A satellite receiver sits on the roof of a small electric aircraft. It needs a cover that keeps off rain and wind but lets the signal through.

- Datum: the centre of a flat aluminium roof plate, y running aft. The plate is 3 mm thick, 148 mm wide and 286 mm long, with round ends.
- Receiver: 80 mm across and 26 mm high, centred at y = 45 mm.
- Fixing: 4.2 x 13 mm tapping screws from below, through plate holes at x = ±66 mm, y = 0.
- The cover may overhang the plate by up to 40 mm at front and rear, and be up to 120 mm high.
- Airspeed 80 km/h; sun and light rain.
- 10 a year.

A metal cover would blind the receiver, so the dome is plastic. Ten a year do not justify a forming tool with separate bosses, and sintered PA12 gives shell, bosses and floors in one piece.

The shell is 336 mm long, 146 mm wide and 92 mm high, with a nominal 2.5 mm wall. The base is an ellipse, and the higher sections shift aft, so the front slopes gently into the wind. The receiver needs only 26 mm of the height; the rest is shape.

Two bosses of 11 mm diameter grow out of the side walls at x = ±66 mm. They stand 34 mm clear of the receiver. A 13 mm screw passes the 3 mm plate and bites 10 mm into a 3.4 mm pilot hole that is 14 mm deep, so it cannot bottom. The screws come from below, so the top has no holes for rain to enter.

The dome reaches 25 mm past the plate at front and rear. Open below, it would leave a gap up to 22 mm long and 89 mm wide at each end. At 80 km/h air would blow in at the front and could carry rain to the receiver. So each end has a 2.5 mm thick floor, its underside level with the rim, from y = ±115 mm out to the tip. The floor laps over the plate, by 28 mm in the middle and 13 mm at the gap's corners, and stays 30 mm clear of the receiver.

The model, in CadQuery:

```python
"""Roof dome."""

import cadquery as cq

TAPPING_PILOT = 3.4
DOME_L = 336
DOME_W = 146
DOME_H = 92
DOME_WALL = 2.5
DOME_SCREWS = [(-66, 0), (66, 0)]
DOME_FLOOR_Y = 115  # from here out to the tips the dome has a floor, which laps over the roof plate


def dome_body(wall):
    rows = ((0, 1, 1, 0), (0.35, 0.96, 0.98, 5), (0.7, 0.82, 0.86, 22), (0.9, 0.62, 0.66, 40), (1, 0.4, 0.42, 52))  # height, length, width, shift aft
    sections = [
        cq.Workplane("XY", origin=(0, aft, high * (DOME_H - wall)))
        .ellipse(DOME_L / 2 * long - wall * (1 + high), DOME_W / 2 * wide - wall, rotation_angle=90)
        .val()
        for high, long, wide, aft in rows
    ]
    return cq.Workplane(obj=cq.Solid.makeLoft(sections))


floors = (  # leaves a floor under each end
    cq.Workplane("XY")
    .pushPoints([(0, -DOME_FLOOR_Y - DOME_L / 2), (0, DOME_FLOOR_Y + DOME_L / 2)])
    .box(DOME_W, DOME_L, DOME_WALL, centered=(True, True, False))
)
cavity = dome_body(DOME_WALL).cut(floors)

bosses = cq.Workplane("XY").pushPoints(DOME_SCREWS).circle(5.5).extrude(16)
pilots = cq.Workplane("XY").pushPoints(DOME_SCREWS).circle(TAPPING_PILOT / 2).extrude(14)

result = dome_body(0).cut(cavity).union(bosses).cut(pilots)
```
